The laboratory's pump hose is clamped to this port at the back of a vacuum drying oven.

All distances run outward from the end face of the oven's pump valve.

- Valve end: G1/2 parallel socket, 15 mm deep, sealed by a flat copper ring of 21 x 26 x 1.5 mm on the end face. Orifice 13 mm, not to be throttled.
- Hose end: KF25, for the usual centring ring and clamp. Rim 40 mm across, 3 mm thick at its edge, rear face at 15°, recess 26.2 mm wide and 2.5 mm deep.
- The rear cover's outer face lies at 9 mm. The port passes through its 44 mm hole, and the clamp needs at least 15 mm between cover and rim.
- Fitted with a hand spanner before the cover goes on. Users clamp and release the hose by hand.
- Vacuum down to 200 Pa; vapours of water and solvents.
- Yearly need: 1,000.

Both ends are standard faces, so the design lies in what joins them. Everything but the spanner's grip is round: the part is turned from 304 bar, which bears the vapours, and two flats are milled afterwards. It is then passivated.

From shoulder to KF face it is 31 mm long. With the 1.5 mm copper ring under the shoulder, the rim's rear edge stands 29.5 mm from the valve, which leaves the clamp 20.5 mm outside the cover.

The neck is 30 mm across. Its flats are 27 mm apart and 10 mm long, and start at the shoulder. At 27 mm they still leave the 26 mm copper ring a complete seat.

The thread enters the valve by 11 mm, short of the socket's floor, so the ring takes the clamping force. The bore is 14 mm, wider than the valve's orifice, and leaves about 2 mm of wall at the thread's relief.

The edges of rim and recess are chamfered by 0.3 mm, because hands and centring rings meet them at every hose change.

The model, in CadQuery:

```python
"""Pump flange. z = 0 is its shoulder, 1.5 mm outward from the valve's end face; z runs outward, toward the hose."""

from math import radians, tan
import cadquery as cq

ROOM_D = 495
ROOM_T = 5
RIM_Y = 48
END_Y = RIM_Y + ROOM_D + ROOM_T  # outside of the oven chamber's rear wall, from the front of the door
G12 = (20.96, 1.814)
NIPPLE_L = 48
PUMP_PORT = (G12, 11, 14, 60)  # thread, its length, bore, the valve's length
PORT_END, SEAL_T = 690, 1.5
KF_D, KF_EDGE, KF_BACK, KF_RECESS, KF_NECK, KF_FLATS = 40, 3, 15, (26.2, 2.5), 30, 27  # KF25
KF_BREAK = 0.3  # chamfers on its rim and recess


def turned(*points):
    """The solid inside an outline of (diameter, z) points that begins and ends on the axis."""
    outline = [(0, points[0][1]), *[(d / 2, z) for d, z in points], (0, points[-1][1])]
    return cq.Workplane("XZ").polyline(outline).close().revolve(360, (0, 0), (0, 1))


def thread(d, pitch, tip, shoulder):
    """Outline of a male thread from its chamfered tip, through its relief, to the shoulder."""
    way, root, relief = (1 if shoulder > tip else -1), d - 1.5 * pitch, max(1.5, round(3 * pitch) / 2)
    return [(root, tip), (d, tip + way * 0.75 * pitch), (d, shoulder - way * relief), (root, shoulder - way * relief), (root, shoulder)]


FLANGE_L = PORT_END - END_Y - NIPPLE_L - PUMP_PORT[3] - 2 * SEAL_T
KF_FLATS_L = 10

(d, pitch), length, bore, _ = PUMP_PORT
edge = FLANGE_L - KF_EDGE
part = (
    turned(*thread(d, pitch, -SEAL_T - length, 0), (KF_NECK, 0), (KF_NECK, edge - (KF_D - KF_NECK) / 2 * tan(radians(KF_BACK))), (KF_D, edge), (KF_D, FLANGE_L))
    .faces(">Z")
    .workplane(origin=(0, 0, FLANGE_L))
    .cboreHole(bore, *KF_RECESS)
)
part = (
    part.edges("%CIRCLE")
    .filter(
        lambda e: abs(e.radius() - KF_D / 2) < 0.01
        or (abs(e.radius() - KF_RECESS[0] / 2) < 0.01 and abs(e.Center().z - FLANGE_L) < 0.01)
    )
    .chamfer(KF_BREAK)
)
flats = cq.Workplane("XY").rarray(1, KF_FLATS + 10, 1, 2).rect(KF_NECK, 10).extrude(KF_FLATS_L)  # for the spanner

result = part.cut(flats)
```
